Where a robot's lid locks, a steel tongue on the lid dips through the plastic deck. The deck needs a hard face there, on which the lid also comes to rest. Origin: the tongue's middle with the lid shut; x along the robot.

- Tongue: 8 mm along x, 14 mm across. It enters on an arc, up to 2.35 mm off its final place in x.
- In the sun the deck shifts 1.55 mm in x against the lid.
- The tongue's shoulders, 36 mm wide overall, stop 1.6 mm above the deck.
- Deck: 3 mm thick, with a hole 20 × 22 mm.
- Four M4 screws at x ±13, y ±32 clamp the latch's brackets, which lie under the deck; a pull on the lid presses these up against it with 500 N.
- Rain and users' hands reach it. 40 a year.

It is touched, rained on and struck by the lid, so I make it from stainless 304 and leave it bare. A flat plate of 1.5 mm comes to within 0.1 mm of the shoulders' height. It is laser-cut, then tumbled to take off the sharp edges.

The slot is the part's real work. Lengthwise a 20 mm slot leaves the 8 mm tongue 6 mm at each end. The arc takes 2.35 and the heat 1.55, so 2.1 mm remain for scatter in formed plastic. Across, 16 mm leaves 1 mm each side. Each shoulder then still finds about 10 mm of plate beside the slot.

The outline is 46 × 84 mm with 8 mm corners. It covers the deck's hole and all four screws, and spreads their heads' pressure over the soft deck.

The model, in OpenSCAD:

```openscad
// Latch plate.

$fn = 96;

CLEAR_4 = 4.5;
LATCH_PLATE = [46, 84];
LATCH_PLATE_T = 1.5;
LATCH_SCREWS = [for (sx = [-1, 1], sy = [-1, 1]) [sx * 13, sy * 32]];
TONGUE_SLOT = [20, 16];  // long for the arc that the tongue comes in on, and for the deck, which grows more in the heat than the lid's frame

// Rectangle about the middle, with rounded corners.
module panel(size, radius) {
    offset(r = radius)
        square([size.x - 2 * radius, size.y - 2 * radius], center = true);
}

module discs(d, at) {
    for (p = at)
        translate(p)
            circle(d = d);
}

linear_extrude(LATCH_PLATE_T)
    difference() {
        panel(LATCH_PLATE, 8);
        panel(TONGUE_SLOT, 1);
        discs(CLEAR_4, LATCH_SCREWS);
    }
```
